- Carries a toy's solar panel. A child snaps it on a hinge and tilts it by hand.
- Datum: the middle of the hinge axis; distances rearward along the tray and upward square to it, at any tilt.
- Panel: 40 × 30 × 2.2 mm, held by two strips of foam tape, 32 × 6 × 2 mm.
- Hinge: two 4 mm stubs, out to 7.5 mm on each side of a fixed hub. The hub is 6 mm wide and 4.5 mm in radius, with notches 0.4 mm deep every 13 degrees.
- At the lowest tilt it lands on the body, at 34.5 mm rearward and 2.7 mm upward.
- The panel's two 0.9 mm leads and their plug, 7 × 5 mm, pass through to the underside. The leads must not tug on the panel.
- Panel and tray weigh about 8 g, centred 18 mm from the axis. The tilt must hold while the toy walks.
- Sun, up to 50 °C. 50,000 a year.

The tray is moulded in ABS, stiff at 50 °C and springy enough for clips. It is 44 × 33.6 mm with a 1.5 mm floor and a low rim. Two small ledges meet the panel's underside at the tape's height.

The click is part of the floor: a leaf 4 mm wide and 11.5 mm long to its tooth. The tooth rests in a notch with 0.15 mm of preload, and the leaf is bent by 0.55 mm in all when it leaves. This takes about 2.7 N at under 1% strain. At 4.5 mm radius it holds 12 mN·m before friction, against 1.4 mN·m of weight.

Two clips under the front end snap on the stubs. Their mouths narrow to 3.5 mm, and a slit above each bore lets the arms spread.

The plug passes through a hole of 10 × 5.8 mm. Two slits beside it, 0.8 mm wide, grip the 0.9 mm leads and take any pull. A small block underneath meets the body at the lowest tilt, set to one side to leave room for the leads.

The model, in build123d:

```python
"""Tray."""

from math import cos, radians, sin, tan
from build123d import *

def way(angle, length=1.0):
    """A step of that length at that angle in a sketch."""
    return Vector(cos(radians(angle)), sin(radians(angle))) * length


DRAFT = 1
SLIGHT = 0.6  # draft of bosses, wells and pockets
END = 0.15  # widening of a clip's slit towards its bore, on each side
LEAD = 0.3  # lead-in chamfers
WALL = 1.5
DRUM = Vector(-6, -10.3)
BACK_PADS = [  # outline, half width
    ([(6, 9), (6, 10.2), (13, 9.3), (13, 8)], 6.3),  # hatch
    ([(9, 6), (10, 7.2), (21.6, 6.7), (22, 5.2)], 11.5),  # shoulder
    ([(21.4, 6.3), (23.6, 7.4), (25.4, 4), (23.2, 3)], 7),  # rear catch
]
LEAD_GRIP = 0.8
PANEL_TILT, HINGE_R = 10, 25
HINGE = DRUM + way(90 + PANEL_TILT, HINGE_R)
TRAY_L, TRAY_W, TRAY_FRONT, TRAY_UNDER, TRAY_T, TRAY_RIM = 44, 33.6, -4.2, 5, 2.7, 2
TRAY_MID = TRAY_FRONT + TRAY_L / 2
TAPE_T = 2
REST_L, REST_W, REST_AT = 8, 1.5, 24
PAD_X = 3
PAD_AT = 17.5
LEAD_HOLE = (10, 5.8)
LEAD_SLIT_L = 3
PAWL_W, PAWL_L, PAWL_TIP, PAWL_SLOT, PAWL_PRESS = 4, 11.5, -1.1, 1.1, 0.15
CLICK_STEP, CLICK_DEEP, CLICKS = 13, 0.4, range(-2, 4)
TILT_LOW, TILT_HIGH = (PANEL_TILT + CLICK_STEP * k for k in (CLICKS[0], CLICKS[-1]))
STOP_SIZE, STOP_X = (1.5, 4), -4
STOP_ON = (Vector(BACK_PADS[2][0][1]) - HINGE).rotate(Axis.Z, -TILT_LOW)
KNUCKLE_R = 4.5
STUB_D = 4
CLIP_X, CLIP_W, CLIP_LOW = (3.15, 9), 7.4, -2.8
CLIP_MOUTH, CLIP_THROAT, CLIP_SLIT = 3.5, -1.5, 2.6
KNOB_D, KNOB_X, KNOB_UP, KNOB_FRONT = 5.2, 6.3, 0.3, -4.9


def level(z):
    return Plane.XY.offset(z)


def block(size, foot, tip, at=(0, 0), turn=0.0, draft=SLIGHT):
    """A rectangular boss or core of that size at its foot, which narrows towards its tip."""
    rectangle = lambda less, z: Location((*tuple(at)[:2], z), (0, 0, turn)) * Face.make_rect(size[0] - less, size[1] - less).outer_wire()
    return Solid.make_loft([rectangle(0, foot), rectangle(2 * abs(tip - foot) * tan(radians(draft)), tip)], True)


def clip_room(reach=TRAY_W):
    """Bore, mouth and slit of the tray's left clip, from its inner face outwards."""
    with BuildPart(mode=Mode.PRIVATE) as room:
        with BuildSketch(Plane.YZ.offset(CLIP_X[0])):
            Circle(STUB_D / 2)
            Polygon((0, CLIP_LOW), (STUB_D / 2 + LEAD, CLIP_LOW), (CLIP_MOUTH / 2, CLIP_THROAT), (CLIP_MOUTH / 2, 0), (0, 0), align=None)
            Polygon((0, 0), (CLIP_SLIT / 2 + END, 0), (CLIP_SLIT / 2, TRAY_UNDER), (0, TRAY_UNDER), align=None)
            mirror(about=Plane.YZ)
        extrude(amount=reach)
    return room.part


floor = TRAY_UNDER + WALL
with BuildPart() as tray:
    with BuildSketch(level(TRAY_UNDER)):
        with Locations((0, TRAY_MID)):
            RectangleRounded(TRAY_W, TRAY_L, 0.8)
    extrude(amount=TRAY_T, taper=DRAFT)
    fillet(tray.edges().group_by(Axis.Z)[-1], 0.4)
    with BuildSketch(level(TRAY_UNDER + TRAY_T)):
        with Locations((0, TRAY_MID)):
            Rectangle(TRAY_W - 2 * TRAY_RIM, TRAY_L - 2 * TRAY_RIM)
    extrude(amount=WALL - TRAY_T, taper=DRAFT, mode=Mode.SUBTRACT)
    with BuildSketch(level(floor)):
        with Locations((TRAY_W / 2 - TRAY_RIM - REST_W / 2 + 0.2, REST_AT)):
            Rectangle(REST_W, REST_L)
    extrude(amount=TAPE_T, taper=DRAFT)

    # Hole for the plug with slits that grip its leads, and the pawl, a leaf of the floor with a tooth
    with BuildSketch(level(TRAY_UNDER)):
        with Locations((0, PAD_AT)):
            Rectangle(*LEAD_HOLE)
        with Locations((PAD_X, PAD_AT + LEAD_HOLE[1] / 2)):
            Rectangle(LEAD_GRIP, LEAD_SLIT_L, align=(Align.CENTER, Align.MIN))
        with Locations((0, PAWL_L)):
            Rectangle(PAWL_W + 2 * PAWL_SLOT, PAWL_L - PAWL_TIP + PAWL_SLOT, align=(Align.CENTER, Align.MAX))
            Rectangle(PAWL_W, PAWL_L - PAWL_TIP, align=(Align.CENTER, Align.MAX), mode=Mode.SUBTRACT)
    extrude(amount=WALL, mode=Mode.SUBTRACT)
    with BuildSketch(Plane.YZ):
        with Locations((0, TRAY_UNDER)):
            RegularPolygon(TRAY_UNDER - KNUCKLE_R + CLICK_DEEP + PAWL_PRESS, 4)
    extrude(amount=PAWL_W / 2)

    # Slit clip whose two arms spring on the hub's stub, with a knob on its front
    with BuildSketch(level(TRAY_UNDER)):
        with Locations((sum(CLIP_X) / 2, 0)):
            Rectangle(CLIP_X[1] - CLIP_X[0], CLIP_W)
    extrude(amount=CLIP_LOW - TRAY_UNDER, taper=SLIGHT)
    with BuildSketch(Plane.XZ.offset(CLIP_W / 2 - 0.5)):
        with Locations((KNOB_X, KNOB_UP)):
            Circle(KNOB_D / 2 - 0.1)
    extrude(amount=-KNOB_FRONT - CLIP_W / 2 + 0.5)
    fillet(tray.edges().filter_by(GeomType.CIRCLE).sort_by(Axis.Y)[0], 0.6)
    add(clip_room(), mode=Mode.SUBTRACT)
    split(bisect_by=Plane.YZ, keep=Keep.TOP)
    mirror(about=Plane.YZ)
    add(block(STOP_SIZE, TRAY_UNDER, STOP_ON.Y + STOP_X * tan(radians(DRAFT)), (STOP_X, STOP_ON.X)))  # low stop, which leaves room for the leads

result = tray.part
```
